The rotor of a two-pole induction motor needs its conductors: a closed electrical path through and round a laminated core that turns at up to 24,000 rpm. The core is 85 mm long and 39.4 mm in diameter, with sixteen 4.2 mm holes on a 33.6 mm circle that twist by 20° from end to end. The shaft beside it measures up to 25.5 mm, the finished rotor must pass through a 40 mm stator bore, and 20 mm is free beyond each end of the core. The rotor also has to be balanced after assembly, without cutting into the core.

Twisted holes cannot take straight bars, so the cage is die-cast into the core, and bars and end rings become one piece without joints. A380 casts well; it conducts worse than pure aluminium, which costs some slip and heat.

Each end ring is 38.6 mm outside, 27 mm inside and 6 mm thick. With sixteen bars and two poles a ring carries 2.56 times a bar's current. Its 32 mm² is 2.3 times a bar's 13.9 mm², so its current density is only about a tenth higher. At 24,000 rpm the rim moves at 48.5 m/s, and hoop stress is 2,740 × 48.5² = 6.4 MPa.

The rings taper for draft. Eight nibs on each, 3.5 mm across and 4 mm long, can be clipped to balance the rotor. With them the cage reaches 10 mm beyond each end of the core.

The part in CadQuery (millimetres):

```python
"""Rotor cage."""

import cadquery as cq

CORE_L = 85
SLOTS = 18
BARS, BAR_D, BAR_CIRCLE, END_RING_D, END_RING_BORE, END_RING_L = 16, 4.2, 33.6, 38.6, 27, 6
SKEW = 360 / SLOTS  # the bars turn through one stator slot
NIBS, NIB_CIRCLE, NIB_D, NIB_L = 8, 33, 3.5, 4  # cast on each end ring, and clipped to balance the rotor

end_ring = (
    cq.Workplane("XZ")
    .polyline([
        (END_RING_BORE / 2, 0),
        (END_RING_D / 2, 0),
        ((END_RING_D - 0.6) / 2, -END_RING_L),
        ((END_RING_BORE + 1) / 2, -END_RING_L),
    ])
    .close()
    .revolve(360, (0, 0), (0, 1))
    .faces("<Z").edges().fillet(0.6)
)

nibs = (
    cq.Workplane("XY")
    .workplane(offset=END_RING_L, invert=True)
    .polarArray(NIB_CIRCLE / 2, 0, 360, NIBS)
    .circle(NIB_D / 2)
    .extrude(NIB_L, taper=5)
)
end_ring = end_ring.union(nibs)

rotor_bars = (
    cq.Workplane("XY")
    .polarArray(BAR_CIRCLE / 2, 0, 360, BARS)
    .circle(BAR_D / 2)
    .twistExtrude(CORE_L, SKEW)
)

cage = end_ring.union(rotor_bars).union(end_ring.mirror("XY", (0, 0, CORE_L / 2)))

result = cage
```
